Here is the job for the lower half of a drone's removable battery. Datum: centre of the case floor, y forward.

Inside stands a cell stack 158 × 78 × 104.8 mm, weighing 3.15 kg. A protection module lies above it, and its socket, 58 × 18 mm, looks down at y = -72, beyond the cells. The socket's mouth is at z = 112.6.

A lid closes on a foam gasket whose underside is at z = 115.6. Six 2.9 mm thread-forming screws enter it from below, at (±89.5, ±28) and (±22, -90.5).

The pack drops into a tray. Its guides are 168.1 × 84.1 mm apart at the floor and open by 0.6° a side up to z = 80. The contents press on the floor with about 100 N at full thrust. The plastic must be UL 94 V-0, stand knocks in a truck and keep out chemical mist. 20,000 a year.

A deep box has to leave its mould and slide into the tray, and one taper does both. The sides lean 0.6°, matching the guides with 0.25 mm a side. The case measures 170 × 86 mm at the top and is 115.6 mm high. Its bottom edge is bevelled to find the tray.

With 2.2 mm walls the floor is still 163 × 79 mm inside, so the cell stack goes in with about 0.6 mm at front and back. The floor spreads the cells' 100 N on to the tray.

The socket lies outside the box, so the rim grows into a 3 mm flange with a nose at the rear. A 59 × 19 mm opening there leaves 0.5 mm round the socket. The same flange carries the gasket and the six 3.2 mm screw holes, so no screw enters the cell space.

PC-ABS in a V0 grade meets the fire rule and takes knocks. The box has no undercuts and is moulded in a plain two-part tool.

The part in build123d (millimetres):

```python
"""Battery case."""

import math
from build123d import *

DRAFT = 1
SHELL = 2.2
FOAM_GAP = 1.4
BAY = 176
PLUG_Y = 20
PLUG_W = 56
PLUG_D = 18
EAR_H = 3
PACK_Y = -124
PACK_W = 170
PACK_D = 86
PACK_H = 117
PACK_RIM = 95
PACK_DRAFT = 0.6
CASE_H = PACK_H - FOAM_GAP
SOCKET_Y = -BAY - PLUG_Y - PACK_Y
PACK_NOSE = -96
PACK_NOSE_W = 72
PACK_SCREWS = [(side * x, y) for side in (-1, 1) for x, y in ((89.5, -28), (89.5, 28), (22, PACK_NOSE + 5.5))]
ADD = Mode.ADD
CUT = Mode.SUBTRACT


def tan(degrees):
    return math.tan(math.radians(degrees))


def outline(points, radius=0):
    with BuildSketch() as sketch:
        Polygon(*points, align=None)
        if radius:
            fillet(sketch.vertices(), radius)
    return sketch.sketch


def corners(x0, x1, y0, y1):
    return [(x0, y0), (x1, y0), (x1, y1), (x0, y1)]


def oblong(width, height, radius=0, x=0, y=0):
    return outline(corners(x - width / 2, x + width / 2, y - height / 2, y + height / 2), radius)


def inset(points, by):
    """An anticlockwise polygon with each side moved inward."""
    moved = []
    for before, here, after in zip([points[-1], *points], points, [*points[1:], points[0]]):
        a, b = (Vector(here) - Vector(before)).normalized(), (Vector(after) - Vector(here)).normalized()
        shift = Vector(-a.Y - b.Y, a.X + b.X) * (by / (1 + a.dot(b)))
        moved.append((here[0] + shift.X, here[1] + shift.Y))
    return moved


def prism(sketch, start, end, draft=0, mode=ADD, plane=Plane.XY):
    """Extrudes a sketch between two levels of a plane, narrowing by the draft."""
    extrude(plane.offset(start) * sketch, amount=end - start, taper=draft, mode=mode)


def facets(rows, mode=ADD, plane=Plane.XY):
    """A ruled loft through rows of level, corners and corner radius."""
    loft([(plane.offset(level) * outline(points, radius)).face() for level, points, radius in rows], ruled=True, mode=mode)


def posts(spots, diameter, start, end, draft=0, mode=ADD, plane=Plane.XY):
    """Round bosses or cored holes between two levels of a plane, narrowing by the draft."""
    radius, length = diameter / 2, abs(end - start)
    feet = [Plane(plane.from_local_coords((x, y, start)), z_dir=plane.z_dir * (end - start)) for x, y in spots]
    add([Solid.make_cone(radius, radius - length * tan(draft), length, foot) if draft else Solid.make_cylinder(radius, length, foot) for foot in feet], mode=mode)


def pack_rim(by=0):
    """The outline of the seam between case and lid, moved inward."""
    with BuildSketch() as sketch:
        add(oblong(2 * (PACK_RIM - by), PACK_D - 2 * by, 7 - by))
        add(outline(inset(corners(-PACK_NOSE_W / 2, PACK_NOSE_W / 2, PACK_NOSE, 0), by), 7 - by))
    return sketch.sketch


foot = inset(corners(-PACK_W / 2, PACK_W / 2, -PACK_D / 2, PACK_D / 2), (CASE_H - 2) * tan(PACK_DRAFT))
with BuildPart() as part:
    facets([(0, inset(foot, 2), 4), (2, foot, 6), (CASE_H, corners(-PACK_W / 2, PACK_W / 2, -PACK_D / 2, PACK_D / 2), 7)])
    prism(pack_rim(-0.2), CASE_H, CASE_H - EAR_H, DRAFT)
    prism(oblong(PACK_W - 2 * SHELL, PACK_D - 2 * SHELL, 5), CASE_H, SHELL, PACK_DRAFT, CUT)
    prism(oblong(PLUG_W + 3, PLUG_D + 1, 3, 0, SOCKET_Y), CASE_H, CASE_H - EAR_H, mode=CUT)
    posts(PACK_SCREWS, 3.2, CASE_H, CASE_H - EAR_H, mode=CUT)

result = part.part
```
